A rocking axle beam hangs on one long pin under a trolley. The pin crosses the beam at its middle, and at each end of the pin this part carries it in the frame. Distances run along the pin from the rocker's middle.

- Pin: 89.75 mm diameter, slid in after the frame is welded.
- The rocker's bronze thrust face ends at 236 mm.
- The frame plate reaches from 267.5 to 292.5 mm and has a hole of 170.5 mm.
- At 300 mm a 12 mm keeper plate lies against the part, held by two M12 screws 32 mm to each side of the pin's axis and 55 mm above it. It may go at either end, so both parts are alike.
- Load: 103 kN upward from the pin, and 20 kN of thrust from the rocker toward the frame plate.
- The pin must still enter after welding.
- 120 a year.

Everything here is round, so the boss is turned from thick S235 tube, which welds to the frame plate without trouble.

A neck of 170 mm fits the plate's hole with 0.5 mm of play and runs out to 300 mm, where the keeper bears. Behind it a flange of 200 mm fills the space to the rocker and stops at 236.5 mm, 0.5 mm short of the bronze. It bears on the plate's inner face, so the thrust presses the boss against the plate and doesn't pull on the weld.

The bore is 90.3 mm, which leaves the pin 0.55 mm. Both bosses are welded in on one mandrel, and the play covers what the welds pull. Over 61 mm of bearing length, 103 kN gives about 19 MPa.

The two M12 threads are 24 deep. They are cut after welding, so heat and spatter don't spoil them.

CAD program (CadQuery, mm):

```python
"""Pivot boss."""

import cadquery as cq

PITCH = {3: 0.5, 4: 0.7, 5: 0.8, 6: 1, 8: 1.25, 10: 1.5, 12: 1.75, 16: 2, 20: 2.5, 30: 3.5}  # ISO coarse threads
LEAD_IN = 1
BAY = 560
CROSS_T = 25
BAY_CLEAR = BAY - CROSS_T
PIN_D = 90
TUBE_L = 450
BUSH_D = 110
BUSH_FLANGE = (140, 8)
PIVOT_SHIM = (BUSH_D + 0.3, BUSH_FLANGE[0], 3)  # 0 to 6 behind each bush's flange, to the gap between the bosses as welded
BUSH_SEAT = TUBE_L / 2 + PIVOT_SHIM[2]
BOSS_D = 170
BOSS_FLANGE_D = 200
BOSS_IN = BUSH_SEAT + BUSH_FLANGE[1] + 0.5
BOSS_OUT = 300
KEEPER_SCREWS = [(-32, 55), (32, 55)]
KEEPER_TAP = (12, 24)
BOSS_BORE = PIN_D + 0.3  # both bosses are welded in on one mandrel; the play outlasts the pull of the welds

flange = (
    cq.Workplane("XY", origin=(0, 0, BOSS_IN))
    .circle(BOSS_FLANGE_D / 2)
    .extrude(BAY_CLEAR / 2 - BOSS_IN)
    .edges("%CIRCLE")
    .chamfer(LEAD_IN)
)
boss = (
    cq.Workplane("XY", origin=(0, 0, BAY_CLEAR / 2))
    .circle(BOSS_D / 2)
    .extrude(BOSS_OUT - BAY_CLEAR / 2)
    .faces(">Z")
    .chamfer(LEAD_IN)
)

# The bore, with a lead-in at both mouths
body = (
    flange.union(boss)
    .faces(">Z")
    .workplane(origin=(0, 0, BOSS_OUT))
    .hole(BOSS_BORE)
    .edges(cq.selectors.RadiusNthSelector(0))
    .chamfer(LEAD_IN)
)

# Blind threads, drilled three pitches deeper
tap_d, tap_depth = KEEPER_TAP
result = (
    body.faces(">Z")
    .workplane(origin=(0, 0, BOSS_OUT))
    .pushPoints(KEEPER_SCREWS)
    .cboreHole(tap_d - PITCH[tap_d], tap_d, tap_depth, tap_depth + 3 * PITCH[tap_d])
)
```
